- Closes the end of a finger stall in a powered rehabilitation glove, on the index finger, little finger and thumb.
- Datum: front edge of the last sleeve, at the top of the stall; y toward the tip.
- The sleeve is 24 mm wide and 19.5 mm high outside, of 1 mm cloth. Its own side seam narrows it to 21 mm inside. This part is sewn into it with a 6 mm lap. The sleeve's front edge has a notch in its top, 17.2 mm wide, which runs back 2.6 mm.
- The actuator's end cap is glued on top; its mouth is at y = 11.25, and the cloth must reach at least 4 mm under it. The last hoop is glued above y = −5.
- The finger bends up to 40° about a line at y = 5.
- It passes on the grip of a 0.1 kg load, about 1 N.
- At 100 kPa the actuator pushes the end cap forward with up to 15 N. The back must lengthen by 6 mm between hoop and cap at full curl, which takes 5 N. A zigzag stitched along both edges and round the tip then draws straight, and takes the rest.
- Against skin, with the fingernail inside.
- 90,000 a year.

Darts or a seam across the end would press on the nail, so the tip is one piece of 1 mm stretch laminate, set hot over a finger last and trimmed.

From the sleeve's edge the form widens to the full section at y = 2.6, keeps it to y = 5.75, then closes in a half round of 12 mm radius. It ends at y = 17.75, 6.5 mm past the end cap's mouth. The top edge is rounded by 2.5 mm, so on the middle line the cloth lies flat under the cap for the 4 mm that the glue needs, with nothing to spare; to either side it turns down sooner. An end only 5 mm past the mouth would leave 2.5 mm flat, 1.5 mm too little, and the cloth would have dropped by 0.5 mm at the 4 mm.

Behind the edge the form steps in to 19.9 mm wide and 17 mm high, and runs back 6 mm as the seam allowance. That fits within the 21 mm left by the sleeve's side seam, and keeps the lap from standing up under the hoop's foot. The foot bridges a dip up to 1 mm deep, from the notch's floor at y = −2.6 to y = 2.6. The lap is also the tightest place in the stall, about 18 by 15 mm inside, so a thick finger relies on the cloth's stretch here.

The model, in build123d:

```python
"""Short fingertip."""

import math
from functools import cache
from build123d import *

SHORT = 12.5
HOOP_W = 7.5
CLOTH = 1
SEAM = 0.02
STALL_W, STALL_H, STALL_R = 24, 19.5, 2  # stretch laminate: 5 N lengthen a back by half between the hoops, the 6 mm a section that a finger needs at full curl; then its knit locks
ALLOWANCE = 6
JOGGLE = 30
STALL_SHIFT = 5  # each length of cloth begins so far past a hoop's middle, so that its lap lies under the hoop
STALL_TIP = 6.5  # the cloth's end lies so far past the end cap's mouth; its rounded top edge leaves 4 mm of that flat for the glue


def polar(radius, degrees):
    return Vector(radius * math.cos(math.radians(degrees)), radius * math.sin(math.radians(degrees)))


def across(y):
    """The x-z plane at y; it faces -y."""
    return Plane.XZ.offset(-y)


def hull(circles, less=0.0):
    """A wire drawn tight round circles (x, y, radius), listed anticlockwise."""
    rounds = [(Vector(x, y), r - less) for x, y, r in circles]
    pairs = list(zip(rounds, rounds[1:] + rounds[:1]))
    normals = [math.degrees(math.atan2((b - a).Y, (b - a).X) - math.acos((ra - rb) / (b - a).length)) for (a, ra), (b, rb) in pairs]
    edges = []
    for i, ((a, ra), (b, rb)) in enumerate(pairs):
        first, sweep_angle = normals[i - 1], (normals[i] - normals[i - 1]) % 360
        edges.append(Edge.make_three_point_arc(*(a + polar(ra, first + sweep_angle * f) for f in (0, 0.5, 1))))
        edges.append(Edge.make_line(a + polar(ra, normals[i]), b + polar(rb, normals[i])))
    return Wire(edges)


SIDE = STALL_W / 2


def joggle(under):
    """The slope and the whole run of the lap's step down under cloth of that thickness."""
    angle, radii = math.radians(JOGGLE), 3 * CLOTH
    slope = (under + SEAM - radii * (1 - math.cos(angle))) / math.sin(angle)
    return slope, radii * math.sin(angle) + slope * math.cos(angle)


def stall_section(y, side, top, under, less):
    """A stall's outline at y, so much smaller all round."""
    r = STALL_R + CLOTH / 2
    return across(y) * hull([(side - r, top - r, r), (r - side, top - r, r), (0, under + side - SEAM, side - SEAM)], less)


def nose_y(length):
    """Where a fingertip begins to round off."""
    return HOOP_W / 2 + length + STALL_TIP - STALL_SHIFT - SIDE


def fingertip_form(length, less, past=0.0):
    """A fingertip, so much smaller all round. From y = 2.6 back to y = 0 it steps down to a lap that goes inside the last sleeve; it runs so far past the lap's rear edge."""
    inner, step = CLOTH + SEAM, joggle(CLOTH)[1]
    nose = nose_y(length)
    lap, full = (SIDE - 2 * inner, -inner, 1.5 * inner - STALL_H), (SIDE, 0, -STALL_H)
    sections = [Face(stall_section(y, *size, less)) for y, size in ((-ALLOWANCE - past, lap), (0, lap), (step + less / 2, full), (nose, full))]
    with BuildPart() as form:
        loft(sections, ruled=True)
        revolve(split(sections[-1], Plane.YZ, mode=Mode.PRIVATE), Axis((0, nose, 0), (0, 0, 1)), 180)
    return form.part


@cache
def make_fingertip(length):
    with BuildPart() as part:
        add(fingertip_form(length, 0))
        add(fingertip_form(length, CLOTH, 1), mode=Mode.SUBTRACT)
    return part.part


result = make_fingertip(SHORT)
```
